When a robot's controller fails, something must stop its turret from winding up the cables. Design the piece on the turret that meets the fixed buffers. Datum: the underside of a boss on the turret, 250 mm from the turning axis. The boss is iron, 78 mm across and 76 mm high, and can be bored from below; an M10 set screw enters it from the side, 42 mm up. The buffers are 40 mm across, one on either side, centred 55 mm below the boss. The base's roof lies 105 mm below it. The motor can push with 5.4 kN m, which must do no harm. At full speed the arm brings about 2.2 kJ, and then the castings must survive, whatever happens to your piece. It goes in before the turret is set on the base. 300 a year.

The piece has to be strong against the motor and weak against the arm at speed. A round pin of soft S235, turned from bar, does both: it bends and takes up energy, where a hard one would pass the blow to the boss.

At 250 mm the motor pushes with 21.6 kN. With a lever of 55 mm, a 44 mm pin sees 142 MPa and stays straight. It bends fully at 55.5 to 80 kN, depending on the bar's yield strength (215 MPa at least in this thickness), and 2.2 kJ then takes 40 mm of travel at most, less what the buffer absorbs. If the motor still pushes, only 33.9 kN is left to stop the arm, and the travel grows to 65 mm. With a lever of 55 mm the pin then leans by 50°, and its end has risen to the middle of the buffer: it may crack, or ride over the buffer and not stop the turret. That is to be tested, with the motor pushing, before any robot relies on the pin.

The pin is 147 mm long: 62 mm in the boss and 85 mm below it, which covers the whole buffer and stays 20 mm off the base. It is 0.04 mm under its 44 mm bore. A groove, 12 mm wide and 38 mm in diameter, lies where the set screw enters, so the screw also keeps the pin from dropping.

The model, in CadQuery:

```python
"""The turret's stop pin. z = 0 is the underside of the boss, and z points down."""

import cadquery as cq

PLAY = 0.04  # comes off a spigot
DOG_D = 44
DOG_SEAT_H = 62
DOG_DROP = 85


def land(z, length):
    """A full-diameter land, its square outer corners chamfered."""
    return (
        cq.Workplane("XY", origin=(0, 0, z))
        .circle((DOG_D - PLAY) / 2)
        .extrude(length)
        .edges("%CIRCLE")
        .chamfer(1)
    )


neck = cq.Workplane("XY", origin=(0, 0, -DOG_SEAT_H + 14)).circle((DOG_D - 6) / 2).extrude(12)

result = (
    land(-DOG_SEAT_H, 14)
    .union(neck)
    .union(land(-DOG_SEAT_H + 26, DOG_SEAT_H + DOG_DROP - 26))
)
```
